- Fixed stage of a pull-out phone holder in a transmitter. Millimetres: x = 0 middle, +y the way out, z = 0 the case's seam.
- Case: two posts end at z = −4.2 at (±16.6, 7), about 3.7 thick, for 1.7 screws from below. The opening at the front is 28.4 wide. Ribs over the rail's sides end at z = 3.2 and keep it down; a post over the spring's anchor ends there too and shuts in the hook.
- Sliding rail: 24.8 wide, underside z = −4, top z = 3, from y = −31.6 to 28.8 when home. It must stop after 50. A bar under it, 15.6 × 2.4 and 1.4 high, is centred at y = −25.6. Its floor has a slot at x = 0 for the anchor, 3.2 wide, open at the tail and ending at y = −28 when home.
- A screw head, 3.2 across, on the stage inside the rail passes at x = 4.6, its underside at z = −4.
- Spring: 0.4 wire, axis x = 0, z = −0.6. Its hook needs an anchor at y = −29.4 and pulls up to 5.8 N toward +y.
- Users shove the holder shut.
- 30,000 a year.

The rail needs a straight channel, a stop at each end and an anchor for the spring. One ABS moulding gives all three, parted at its underside.

- The channel is 28 mm wide outside with 1.4 mm walls, so the rail has 0.2 mm a side, and 0.2 mm over the floor.
- A window in the floor is 52.4 mm long. The rail's 2.4 mm bar runs in it, and its ends stop the rail after 50 mm.
- The floor runs on to y = 35.5, beyond the side walls, and supports the drawn rail further out.
- A 2.2 mm peg holds the spring's hook. A 2 mm rib behind it rises to just under the wire, so the spring hardly bends the peg.
- Ears reach the case's posts. A small block ahead of each post takes the shove when the holder is shut, and spares the screws.
- A groove 0.5 mm deep lets the passing screw head clear the floor's front end when the stages settle by their play.

CAD program (CadQuery, mm):

```python
"""Clip base. The channel in which the rail runs. It lies as it does in the transmitter"""

import math
import cadquery as cq

CORE_DRAFT = 0.5  # on ribs, posts and core pins
SMALL_CLEAR = 1.9
TX_POST_D = 4.3
CLIP_W = 28
CLIP_TOP = 17.5
CLIP_PIN_Y = 26.5
CLIP_PIN_Z = 15.2
CLIP_BAR_Y = CLIP_PIN_Y + CLIP_TOP - CLIP_PIN_Z
CLIP_WALL, CLIP_PLAY, CLIP_TAIL, CLIP_FRONT = 1.4, 0.2, -31.6, 35.5
CLIP_MOUTH = CLIP_BAR_Y - CLIP_PLAY
BED_Z = 3
ARM_LOW = -2.6
RAIL_FLOOR, RAIL_FLOOR_T = ARM_LOW - CLIP_PLAY, 1.2
BASE_FLOOR = RAIL_FLOOR - RAIL_FLOOR_T - CLIP_PLAY
BASE_LOW = BASE_FLOOR - CLIP_WALL
RAIL_TRAVEL = 50
RAIL_STOP, RAIL_STOP_Y = (15.6, 2.4), -25.6  # a bar under the rail, which runs in the base's window
STOP_SCREW, STOP_HEAD_D = (4.6, -21.5), 3.2  # its head runs in the rail's window
STOP_GROOVE = (STOP_HEAD_D + 1, 0.5)  # lets that head pass over the base's floor
ANCHOR_Y = -29.4
ANCHOR_D = 2.2
ANCHOR_RIB_W = 2  # braces the peg up to the spring's hook
SPRING_WIRE = 0.4
SPRING_Z = -0.6
CLIP_SCREWS = [(-16.6, 7), (16.6, 7)]


def facing_up(z):
    return cq.Workplane("XY", origin=(0, 0, z))


ears = facing_up(BASE_LOW).pushPoints(CLIP_SCREWS).rect(6, 7).extrude(CLIP_WALL).edges("|Z").fillet(1)
base = (
    facing_up(BASE_LOW)
    .center(0, (CLIP_TAIL + CLIP_FRONT) / 2)
    .rect(CLIP_W, CLIP_FRONT - CLIP_TAIL)
    .extrude(CLIP_WALL)
    .union(ears)
    .copyWorkplane(facing_up(BASE_LOW))
    .pushPoints(CLIP_SCREWS)
    .circle(SMALL_CLEAR / 2)
    .moveTo(0, RAIL_STOP_Y + RAIL_TRAVEL / 2)  # its ends stop the rail
    .rect(RAIL_STOP[0] + 4 * CLIP_PLAY, RAIL_STOP[1] + RAIL_TRAVEL)
    .cutBlind(CLIP_WALL)
)

walls = (
    facing_up(BASE_FLOOR)
    .pushPoints([(s * (CLIP_W - CLIP_WALL) / 2, (CLIP_TAIL + CLIP_MOUTH) / 2) for s in (-1, 1)])
    .rect(CLIP_WALL, CLIP_MOUTH - CLIP_TAIL)
    .extrude(BED_Z + CLIP_PLAY - BASE_FLOOR, taper=CORE_DRAFT)
)
peg = (
    facing_up(BASE_FLOOR)
    .center(0, ANCHOR_Y)
    .circle(ANCHOR_D / 2)
    .extrude(BED_Z + CLIP_PLAY - BASE_FLOOR, taper=CORE_DRAFT)
)
# rib behind the peg
rib = (
    facing_up(BASE_FLOOR)
    .center(0, (CLIP_TAIL + ANCHOR_Y) / 2)
    .rect(ANCHOR_RIB_W, ANCHOR_Y - CLIP_TAIL)
    .extrude(SPRING_Z - SPRING_WIRE - BASE_FLOOR, taper=CORE_DRAFT)
)
base = base.union(walls).union(peg).union(rib)

# groove for the stop screw's head
groove = (
    facing_up(BASE_FLOOR - STOP_GROOVE[1])
    .center(STOP_SCREW[0], RAIL_STOP_Y + RAIL_TRAVEL)
    .box(STOP_GROOVE[0], CLIP_FRONT - RAIL_STOP_Y - RAIL_TRAVEL, STOP_GROOVE[1], centered=(True, False, False))
)
# stops against the shell's posts
stops = (
    facing_up(BASE_FLOOR)
    .pushPoints([(x - math.copysign(1, x), y + TX_POST_D / 2 - 0.2) for x, y in CLIP_SCREWS])
    .box(4.4, 1.2, 1.5, centered=(True, False, False))
)
base = base.cut(groove).union(stops)

result = base
```
